The palm is the frame of a small robot gripper, 2,000 a year. Measured from the wrist horn's face (x toward the fingertips, y across, mm), two M3 cross bolts at (8.5, ±5.5) hold it between angles 19 wide, and a screw head stands 2.4 out of the horn at y = 0; it carries a gripper servo on four spacers with 4.15 mm spigots at x = 25.5 and 35.5, y = −29 and 20.5, whose output, with a 13 mm boss and screw tips reaching 8.5 from its axis, comes through at (30.5, −14.25), a pressed-in M3 stud for the second toothed crank at (30.5, 14.25), and pressed-in finger pivots of 4.54 mm at (51, ±5). The fingers swing in the plate's own plane: each is a bar 9.6 wide on two pins, which circle (30.5, ±14.25) and (51, ±5) at a radius of 30.5, from 2.5 to 78 degrees off the x axis. The cranks' teeth bear a centre-distance error of 0.34 at most, and block and gripper bend the plate at the cross bolts with 0.13 N m.

All these seats lie in one plane, and their spacing matters more than strength, so the palm is a flat 2 mm plate of 5052-H32. The laser cuts the outline; the seats are drilled and reamed in one jig, so that their spacing comes from the jig.

The servo is located by its two spigots at y = −29, in round 4.2 mm seats. The other two sit in slots 4.3 mm wide with 0.4 mm of travel along y, so the servo's own hole spacing cannot force the first pair aside. That keeps the output in its place against the stud.

An 18 mm window passes the 13 mm boss and leaves 0.5 mm round the screw tips. The pivots' seats are 4.5 mm, for a 0.04 mm press. The root starts at x = 3.2, which clears the horn's screw head by 0.8 mm. From there the plate widens at once. At the cross bolts about 21 mm of metal remain, and 0.13 N m makes 9 MPa. A 6 mm hole lies on the centreline at x = 16. The front narrows to 19 mm and the sides stay within y = ±33, which clears the swinging fingers by 4 mm.

CAD program (CadQuery, mm):

```python
"""Palm plate."""

from math import sin, tan
import cadquery as cq

STUD_HOLE = 3
SERVO_LONG = 40
SERVO_NOSE = 10
LUG_HOLES = 49.5
LUG_PAIR = 10
SERVO_MID = SERVO_LONG / 2 - SERVO_NOSE
ARM_T = 2
GEAR_MODULE = 1.5
GEAR_TEETH = 19
GEAR_X, GEAR_Y = 30.5, GEAR_MODULE * GEAR_TEETH / 2
GUIDE_PIVOT = (51, 5)
PALM_HALF = 33
PALM_ROOT, PALM_HOLE_X, PALM_HOLE_D = 3.2, 16, 6
CLEAT_HALF = 9.5
CLEAT_BOLT = (8.5, 5.5)
PIVOT_HOLE, PALM_WINDOW = 3.2, 18  # the window clears the screw tips round the gripper servo's output
BUSH_EYE = 4.5
SPIGOT_SEAT = 4.2
SPIGOT_SLOT = 4.3
SPIGOT_TRAVEL = 0.4


def outline(corners):
    """A closed wire through corners (x, y, r), each rounded to r."""
    wire = cq.Workplane("XY")
    for k, corner in enumerate(corners):
        here, before, after = (cq.Vector(*c[:2]) for c in (corner, corners[k - 1], corners[(k + 1) % len(corners)]))
        a, b = (before - here).normalized(), (after - here).normalized()
        half, r = a.getAngle(b) / 2, corner[2]
        start = here + a * (r / tan(half))
        middle = here + (a + b).normalized() * (r / sin(half) - r)
        end = here + b * (r / tan(half))
        wire = wire.lineTo(start.x, start.y) if k else wire.moveTo(start.x, start.y)
        wire = wire.threePointArc((middle.x, middle.y), (end.x, end.y))
    return wire.close()


def both_sides(point):
    """A point on the +y side, and its mirror image."""
    return [point, (point[0], -point[1])]


LUG_SCREWS = [(SERVO_MID + x, y) for x in (-LUG_HOLES / 2, LUG_HOLES / 2) for y in (-LUG_PAIR / 2, LUG_PAIR / 2)]
PALM_TOP = ARM_T / 2
GRIP_LUGS = [(GEAR_X + y, x - GEAR_Y) for x, y in LUG_SCREWS]
CLEAT_BOLTS = both_sides(CLEAT_BOLT)

tab_x = GEAR_X + PALM_WINDOW / 2 + ARM_T
front = [(GUIDE_PIVOT[0] + 4.5, GUIDE_PIVOT[1] + 4.5, 4), (tab_x + 2.5, GUIDE_PIVOT[1] + 4.5, 3), (tab_x, 14, 3)]
corners = [
    *front, (tab_x, 26, 2.5), (31, 26, 2), (31, PALM_HALF - 0.5, 1), (23.5, PALM_HALF - 0.5, 1), (23.5, 26, 1),
    (20, 24.5, 4), (PALM_ROOT, CLEAT_HALF, 2), (PALM_ROOT, -CLEAT_HALF, 2), (18, -21, 2), (18, -PALM_HALF, 2.5),
    (tab_x, -PALM_HALF, 2.5), *((x, -y, r) for x, y, r in reversed(front)),
]

palm = (
    outline(corners)
    .pushPoints([(GEAR_X, -GEAR_Y)]).circle(PALM_WINDOW / 2)
    .pushPoints([(PALM_HOLE_X, 0)]).circle(PALM_HOLE_D / 2)
    .pushPoints(CLEAT_BOLTS).circle(PIVOT_HOLE / 2)
    .pushPoints(GRIP_LUGS[:2]).circle(SPIGOT_SEAT / 2)
    .pushPoints(GRIP_LUGS[2:]).slot2D(SPIGOT_SLOT + SPIGOT_TRAVEL, SPIGOT_SLOT, 90)
    .pushPoints([(GEAR_X, GEAR_Y)]).circle(STUD_HOLE / 2)
    .pushPoints(both_sides(GUIDE_PIVOT)).circle(BUSH_EYE / 2)
    .extrude(PALM_TOP, both=True)
)

result = palm
```
